Just above the robot's elbow a bare tube and a ring of screw heads want covering. The cover turns with them.

Heights count from the top of the elbow's body. From there a seat 66.6 mm across rises to 10 mm, with two M3 threads, 5 mm up, facing the back at 60 and 120 degrees. Above it lies a flange 65 mm across, and then the tube, 43 mm across, up to 83 mm. At 84 mm begins the neck of the joint above, which doesn't turn along. The upper arm's cover above that is 72 mm across, and the two should look like one limb.

The cover is slid on from above before the joint is closed. It sees knocks and hands, no other load. Painted; 80 a year.

To match the cover above, the sleeve is a plain cylinder 72 across. The bore is 67, which slides over the 65 flange and sits on the 66.6 seat with 0.2 all round. That leaves a wall of 2.5, stout enough for knocks.

It is 82 long and so ends 2 below the standing neck. A lip 2 thick closes the top down to 43.6, 0.3 from the tube, so nobody looks into the arm through the gap. The lip also steadies the upper end, while two countersunk M3 screws at the back hold the lower one. Their heads are 1.9 deep and sink flush into the wall.

With that inward lip and 80 pieces a year, I print it in nylon powder, then fill and paint it. The top edge has a 1 mm chamfer, the bottom one 0.6.

The part in FreeCAD (millimetres):

```python
"""Lower sleeve. z counts from the shoulder's centre, up the arm: the top of the elbow's body, height 0 in the brief, lies at z = -221. The back is +y."""

import math
import FreeCAD as App
import Part
from FreeCAD import Vector

SLEEVE_D, SLEEVE_BORE = 72, 67
LOWER_SLEEVE_Z = (-139, -221)
ELBOW_FOOT_Z = -211
METRIC = {2: (0.4, 2.4, 3.8, 1.5), 3: (0.5, 3.4, 5.5, 2.5), 4: (0.7, 4.5, 7, 3), 5: (0.8, 5.5, 8.5, 4), 6: (1, 6.6, 10, 5), 8: (1.25, 9, 13, 6), 10: (1.5, 11, 16, 8)}
CLEAR = {size: row[1] for size, row in METRIC.items()}


def polar(radius, angle, z=0):
    return Vector(radius * math.cos(math.radians(angle)), radius * math.sin(math.radians(angle)), z)


def radial_seats(diameter, z, angles):
    return [(polar(diameter / 2, angle, z), polar(1, angle)) for angle in angles]


def countersink(size, depth, seats):
    """Holes for ISO 10642 screws."""
    head = 2.24 * size
    sink = (head - CLEAR[size]) / 2
    tools = []
    for seat, out in seats:
        hole = Part.makeCylinder(CLEAR[size] / 2, depth - sink, seat - out * depth, out)
        # the 90 degree cone runs on 1 mm past the seat
        cone = Part.makeCone(CLEAR[size] / 2, head / 2 + 1, sink + 1, seat - out * sink, out)
        tools.append(hole.fuse(cone))
    return tools


def rim(shape, z):
    return [e for e in shape.Edges if abs(e.CenterOfMass.z - z) < 1e-4]


top, bottom = LOWER_SLEEVE_Z
part = Part.makeCylinder(SLEEVE_D / 2, top - bottom, Vector(0, 0, bottom))
part = part.makeChamfer(0.6, rim(part, bottom))
part = part.makeChamfer(1, rim(part, top))
part = part.cut(Part.makeCylinder(SLEEVE_BORE / 2, top - 2 - bottom + 1, Vector(0, 0, bottom - 1)))
part = part.cut(Part.makeCylinder(43.6 / 2, 4, Vector(0, 0, top - 3)))

for tool in countersink(3, 4, radial_seats(SLEEVE_D, ELBOW_FOOT_Z - 5, (60, 120))):
    part = part.cut(tool)

result = part.removeSplitter()
Part.show(result)
```
